This cap closes the rod end of a 12 bar air cylinder, 20,000 a year. Datum: its outer mounting face.

- Barrel: 50 mm bore, end face 29.5 mm behind the datum; piston stops at 36 mm. The three sides without a port have two slots each for proximity switches, 6.6 mm wide, 11 mm either side of the middle, with floors 26 mm from the axis.
- Four M8 screws on a 46.5 mm square, with heads 13 mm across and 24 mm long, sunk below the datum. Each clamps with 8.75 kN.
- Rod: 20 mm, in a bush 23 mm outside and 20 mm long, with a snap-in seal 30 mm across and 10.7 mm long. When retracted, the rod's shoulder stands 37 mm ahead.
- Damping: a 25 mm plunger reaches to 6 mm behind the datum, through a floating seal (33 x 7 mm seat) held by a 38 x 3.5 mm snap-in buffer. An M4 x 0.5 needle meters the trapped air. A pressed-in retainer, 8 mm across and 4 mm long, keeps the needle in.
- One G1/4 port beside the needle.
- Customers' mountings centre on a 40 mm d11 pilot.

Section: 65 mm square at most. Damp, -20 to 80 °C.

One body has to hold air, guide the rod and take 8.75 kN at each corner. I cast it in A356 in a gravity die, because the corners are solid before drilling and pores there would leak. T6 treatment suits the roughly 130 MPa under the screw heads. Walls have 1 degree of draft, and the casting is painted.

The screw bores are 13.6 mm wide and 24.3 mm deep, which sinks the heads 0.3 mm and leaves a 5.2 mm floor. The 49.9 mm spigot carries an O-ring groove.

Inside, a 27 mm pocket leaves 1 mm round the plunger, and a 31 mm gallery spreads the port's air. A 3 mm bypass leads from the floating seal's seat to the needle.

A 28 mm boss gives the bush and seal their length. Its first 11.5 mm is the pilot. The H7 bush seat is held to 0.03 mm in position. A notch beside the seal lets a screwdriver lever it out.

The part in FreeCAD (millimetres):

```python
"""Front cap."""

import math
import FreeCAD as App
import Part
from FreeCAD import Vector

BORE = 50
SQUARE, SCREW_SQUARE = 64, 46.5
PILOT_D = 39.85  # 40 d11
HALF, CORNER = SQUARE / 2, SCREW_SQUARE / 2
CORNERS = [(CORNER, CORNER), (-CORNER, CORNER), (-CORNER, -CORNER), (CORNER, -CORNER)]
SLOTTED_SIDES = (0, -90, 180)  # turned from +Y; the ports are on -X
DRILL_CONE = math.tan(math.radians(31))  # depth of a 118 degree point for each mm of radius
LEAD_IN = math.tan(math.radians(30))
CAP_L, CAP_DRAFT, CAP_EDGE_R = 29.5, 1, 0.5
LOBE_R, LOBE_BLEND = HALF - CORNER, 1
CREASE_R = 0.005  # all but sharp, where the lobes meet the port side
RECESS_FLOOR = 26
RIB_TOP, RIB_W, RIB_L, RIB_RAMP, RIB_DRAFT = 31.8, 14.5, 10, 6.5, 2.5
SHOULDER_AT = 14.7
PORT_PAD_W = 40
CORNER_BORE_D, CORNER_BORE_DEPTH, CORNER_HOLE_D = 13.6, 24.3, 8.5
SPIGOT_D, SPIGOT_L = BORE - 0.1, 5.5
CAP_GROOVE_D, CAP_GROOVE_W, CAP_GROOVE_AT = 46.8, 2.7, 1.2
INNER_FACE = -CAP_L - SPIGOT_L
POCKET_D, POCKET_DEPTH = 27, 30  # 1 mm round the plunger and beyond it
GALLERY_D, GALLERY_W, GALLERY_AT = 31, 8, 19  # spreads the port's air round the plunger
BUFFER_SEAT_D, BUFFER_SEAT_DEPTH, BUFFER_GROOVE_D, BUFFER_GROOVE_W, BUFFER_GROOVE_AT = 38, 3.5, 39.2, 1.2, 1.5
CUSHION_SEAT_D, CUSHION_SEAT_L = 33, 7  # for a floating cushion seal 25 x 33; open until the buffer closes it
CUSHION_SEAT_DEPTH = BUFFER_SEAT_DEPTH + CUSHION_SEAT_L
PORT_Y, PORT_Z = 8.5, -14
PORT_D = 13.16
PORT_CORE = 11.8
PORT_MOUTH = 13.8
PORT_THREAD_L, PORT_DEPTH, PASSAGE_D, PASSAGE_DEPTH = 11, 14, 8, 26
NEEDLE_Y, NEEDLE_Z = -10.5, -19
BYPASS_D, BYPASS_X, BYPASS_Y = 3, -14.3, -10.1  # along the axis, open to the side of the cushion seal's seat
BOSS_PILOT_L, BOSS_L, BOSS_ROOT_D, BOSS_TIP_D = 11.5, 28, 37.4, 36.6
BOSS_RELIEF_D, BOSS_RELIEF = 45, 0.2
NOTCH_W, NOTCH_TO, NOTCH_DEPTH = 4.5, 16.7, 5
SEAL_SEAT_D = 30
SEAL_SEAT_DEPTH, SEAL_GROOVE_D, SEAL_GROOVE_W, SEAL_GROOVE_AT = 10.5, 31.6, 2, 2.5
THROAT_D, THROAT_L = 21, 2
BUSH_D = 23
BUSH_TOP = BOSS_L - SEAL_SEAT_DEPTH - THROAT_L
RETAINER_D = 8
RETAINER_L = 4
NEEDLE_THREAD = 4
NEEDLE_PITCH = 0.5
NEEDLE_BORE, NEEDLE_BORE_DEPTH, NEEDLE_LEAD, NEEDLE_TAP_DEPTH, SEAT_D, SEAT_THROUGH = 6.5, 10, 0.6, 17, 2.5, 26
STEM_D, CONE_AT, TIP_D, TIP_AT = 2.8, 19.3, 1.6, 22.3
NEEDLE_CORE = NEEDLE_THREAD - NEEDLE_PITCH
SEAT_AT = CONE_AT + (TIP_AT - CONE_AT) * (STEM_D - SEAT_D) / (STEM_D - TIP_D)


def tan(degrees):
    return math.tan(math.radians(degrees))


def round_piece(points):
    """A solid turned about Z from its half section, given as (radius, z)."""
    corners = [Vector(r, 0, z) for r, z in points]
    return Part.Face(Part.makePolygon(corners + corners[:1])).revolve(Vector(0, 0, 0), Vector(0, 0, 1), 360)


def outline(arcs, z, inset=0):
    """A closed wire of arcs (x, y, radius, from, to) and the lines between them, moved inwards by inset."""
    runs = []
    for x, y, radius, start, end in arcs:
        r = radius - inset if end > start else radius + inset
        angles = [math.radians(a) for a in (start, (start + end) / 2, end)]
        runs.append([Vector(x + r * math.cos(a), y + r * math.sin(a), z) for a in angles])
    edges = []
    for i, run in enumerate(runs):
        before = runs[i - 1][2]
        if before.distanceToPoint(run[0]) > 1e-6:
            edges.append(Part.LineSegment(before, run[0]).toShape())
        edges.append(Part.Arc(*run).toShape())
    return Part.Wire(edges)


def port_place(y, z):
    """On a cap's port face, with Z out of it."""
    return App.Placement(Vector(-HALF, y, z), App.Rotation(Vector(0, 0, 1), Vector(-1, 0, 0)))


def cap_plan():
    """The arcs of the cast outside at its foot, counterclockwise from the +X side."""
    out = RECESS_FLOOR + LOBE_BLEND
    reach = math.sqrt((LOBE_R + LOBE_BLEND) ** 2 - (out - CORNER) ** 2)
    near = CORNER - reach
    b = math.degrees(math.atan2(out - CORNER, reach))
    crease_x = RIB_TOP + CREASE_R
    c = math.degrees(math.acos((crease_x - CORNER) / (LOBE_R + CREASE_R)))
    crease_y = CORNER - (LOBE_R + CREASE_R) * math.sin(math.radians(c))
    return [
        (out, near, LOBE_BLEND, 180, 90 + b),
        (CORNER, CORNER, LOBE_R, b - 90, 180 - b),
        (near, out, LOBE_BLEND, -b, -90),
        (-near, out, LOBE_BLEND, -90, b - 180),
        (-CORNER, CORNER, LOBE_R, b, 180 + c),
        (-crease_x, crease_y, CREASE_R, c, 0),
        (-crease_x, -crease_y, CREASE_R, 0, -c),
        (-CORNER, -CORNER, LOBE_R, 180 - c, 360 - b),
        (-near, -out, LOBE_BLEND, 180 - b, 90),
        (near, -out, LOBE_BLEND, 90, b),
        (CORNER, -CORNER, LOBE_R, 180 + b, 450 - b),
        (out, -near, LOBE_BLEND, 270 - b, 180),
    ]


def cap_block():
    """The cast outside: lobes, recesses, ramped ribs and the port face."""
    plan = cap_plan()
    block = Part.makeLoft([outline(plan, -CAP_L), outline(plan, 0, CAP_L * tan(CAP_DRAFT))], True, True)
    block = block.makeFillet(CAP_EDGE_R, [e for e in block.Edges if e.CenterOfMass.z > -0.01])
    foot = RECESS_FLOOR - 1
    levels = [(0, RIB_TOP), (RIB_L, RIB_TOP - RIB_L * tan(CAP_DRAFT)), (RIB_L + RIB_RAMP, foot + 0.1)]
    pieces = []
    for side in SLOTTED_SIDES:
        for left, right in ((-CORNER, -SHOULDER_AT), (-RIB_W / 2, RIB_W / 2), (SHOULDER_AT, CORNER)):
            slices = []
            for rise, top in levels:
                lean = rise * tan(RIB_DRAFT)
                z = rise - CAP_L
                points = [Vector(left + lean, foot, z), Vector(right - lean, foot, z), Vector(right - lean, top, z), Vector(left + lean, top, z)]
                slices.append(Part.makePolygon(points + points[:1]))
            rib = Part.makeLoft(slices, True, True)
            pieces.append(rib.rotated(Vector(0, 0, 0), Vector(0, 0, 1), side))
    wide, narrow = PORT_PAD_W / 2, PORT_PAD_W / 2 - CAP_L * tan(CAP_DRAFT)
    pad = [Vector(-HALF, y, z) for y, z in [(-wide, -CAP_L), (wide, -CAP_L), (narrow, 0), (-narrow, 0)]]
    pieces.append(Part.Face(Part.makePolygon(pad + pad[:1])).extrude(Vector(2, 0, 0)))
    return block.multiFuse(pieces)


SPIGOT = [
    (0, INNER_FACE), (SPIGOT_D / 2 - 0.5, INNER_FACE), (SPIGOT_D / 2, INNER_FACE + 0.5),
    (SPIGOT_D / 2, INNER_FACE + CAP_GROOVE_AT), (CAP_GROOVE_D / 2, INNER_FACE + CAP_GROOVE_AT),
    (CAP_GROOVE_D / 2, INNER_FACE + CAP_GROOVE_AT + CAP_GROOVE_W), (SPIGOT_D / 2, INNER_FACE + CAP_GROOVE_AT + CAP_GROOVE_W),
    (SPIGOT_D / 2, -CAP_L), (0, -CAP_L)]
POCKET = [(d / 2, INNER_FACE + depth) for d, depth in [
    (0, 0), (BUFFER_GROOVE_D, 0), (BUFFER_SEAT_D, 0.8), (BUFFER_SEAT_D, BUFFER_SEAT_DEPTH),
    (CUSHION_SEAT_D + 0.6, BUFFER_SEAT_DEPTH), (CUSHION_SEAT_D, BUFFER_SEAT_DEPTH + 0.3), (CUSHION_SEAT_D, CUSHION_SEAT_DEPTH),
    (POCKET_D, CUSHION_SEAT_DEPTH), (POCKET_D, POCKET_DEPTH), (0, POCKET_DEPTH)]]
POCKET_GROOVES = [(BUFFER_GROOVE_D, BUFFER_GROOVE_W, INNER_FACE + BUFFER_GROOVE_AT), (GALLERY_D, GALLERY_W, INNER_FACE + GALLERY_AT)]
PORT = [(d / 2, -depth) for d, depth in [
    (0, 0), (PORT_MOUTH, 0), (PORT_D, (PORT_MOUTH - PORT_D) / 2), (PORT_D, PORT_THREAD_L), (PORT_CORE, PORT_THREAD_L), (PORT_CORE, PORT_DEPTH),
    (PASSAGE_D, PORT_DEPTH + (PORT_CORE - PASSAGE_D) / 2 * DRILL_CONE), (PASSAGE_D, PASSAGE_DEPTH), (0, PASSAGE_DEPTH)]]
NEEDLE_SEAT = [(d / 2, -depth) for d, depth in [
    (0, 0), (RETAINER_D + 0.6, 0), (RETAINER_D, 0.3), (RETAINER_D, RETAINER_L), (NEEDLE_BORE + 2 * NEEDLE_LEAD * LEAD_IN, RETAINER_L),
    (NEEDLE_BORE, RETAINER_L + NEEDLE_LEAD), (NEEDLE_BORE, NEEDLE_BORE_DEPTH), (NEEDLE_THREAD, NEEDLE_BORE_DEPTH),
    (NEEDLE_THREAD, NEEDLE_TAP_DEPTH), (NEEDLE_CORE, NEEDLE_TAP_DEPTH), (NEEDLE_CORE, SEAT_AT - (NEEDLE_CORE - SEAT_D) / 2 * DRILL_CONE),
    (SEAT_D, SEAT_AT), (SEAT_D, SEAT_THROUGH), (0, SEAT_THROUGH)]]
BYPASS_L = NEEDLE_Z - INNER_FACE - BYPASS_D / 2 * DRILL_CONE  # its point ends on the needle's axis
BYPASS = [(0, INNER_FACE), (BYPASS_D / 2, INNER_FACE), (BYPASS_D / 2, INNER_FACE + BYPASS_L), (0, NEEDLE_Z)]


def cap():
    """A cap without its outer boss: spigot, cushion pocket, port, needle seat, bypass and screw holes."""
    body = cap_block().fuse(round_piece(SPIGOT))
    tools = [round_piece(POCKET)]
    for d, width, z in POCKET_GROOVES:
        tools.append(Part.makeCylinder(d / 2, width, Vector(0, 0, z)))
    relief = Part.makeCylinder(BOSS_RELIEF_D / 2, BOSS_RELIEF, Vector(0, 0, -BOSS_RELIEF))
    tools.append(relief.cut(Part.makeCylinder(PILOT_D / 2, BOSS_RELIEF, Vector(0, 0, -BOSS_RELIEF))))
    for x, y in CORNERS:
        tools.append(Part.makeCylinder(CORNER_BORE_D / 2, CORNER_BORE_DEPTH, Vector(x, y, -CORNER_BORE_DEPTH)))
        tools.append(Part.makeCylinder(CORNER_HOLE_D / 2, -INNER_FACE, Vector(x, y, INNER_FACE)))
    for profile, place in ((PORT, port_place(PORT_Y, PORT_Z)), (NEEDLE_SEAT, port_place(NEEDLE_Y, NEEDLE_Z))):
        tools.append(round_piece(profile).transformed(place.toMatrix()))
    tools.append(round_piece(BYPASS).translated(Vector(BYPASS_X, BYPASS_Y, 0)))
    for tool in tools:
        body = body.cut(tool)
    return body


BOSS_STEP = BOSS_PILOT_L + (PILOT_D - BOSS_ROOT_D) / 2
BOSS = [(0, 0), (PILOT_D / 2, 0), (PILOT_D / 2, BOSS_PILOT_L), (BOSS_ROOT_D / 2, BOSS_STEP), (BOSS_TIP_D / 2, BOSS_L - 0.4), (BOSS_TIP_D / 2 - 0.4, BOSS_L), (0, BOSS_L)]
ROD_WAY = [(d / 2, z) for d, z in [
    (0, BOSS_L), (SEAL_SEAT_D + 0.6, BOSS_L), (SEAL_SEAT_D, BOSS_L - 0.5), (SEAL_SEAT_D, BOSS_L - SEAL_GROOVE_AT), (SEAL_GROOVE_D, BOSS_L - SEAL_GROOVE_AT),
    (SEAL_GROOVE_D, BOSS_L - SEAL_GROOVE_AT - SEAL_GROOVE_W), (SEAL_SEAT_D, BOSS_L - SEAL_GROOVE_AT - SEAL_GROOVE_W),
    (SEAL_SEAT_D, BOSS_L - SEAL_SEAT_DEPTH), (THROAT_D, BOSS_L - SEAL_SEAT_DEPTH), (THROAT_D, BUSH_TOP), (BUSH_D, BUSH_TOP),
    (BUSH_D, INNER_FACE + POCKET_DEPTH + 1), (BUSH_D + 1, INNER_FACE + POCKET_DEPTH), (0, INNER_FACE + POCKET_DEPTH)]]


def seal_notch():
    """Where a screwdriver levers the rod seal out."""
    r = 0.5
    left, right, y = -NOTCH_TO + r, -NOTCH_TO + NOTCH_W - r, (NOTCH_W - 0.3) / 2 - r
    arcs = [(right, y, r, 0, 90), (left, y, r, 90, 180), (left, -y, r, 180, 270), (right, -y, r, 270, 360)]
    height = NOTCH_DEPTH + 1
    floor = BOSS_L - NOTCH_DEPTH
    return Part.makeLoft([outline(arcs, floor), outline(arcs, floor + height, -height * tan(2.5))], True, True)


front = cap().fuse(round_piece(BOSS))
front = front.cut(round_piece(ROD_WAY))
front = front.cut(seal_notch())

result = front.removeSplitter()
Part.show(result)
```
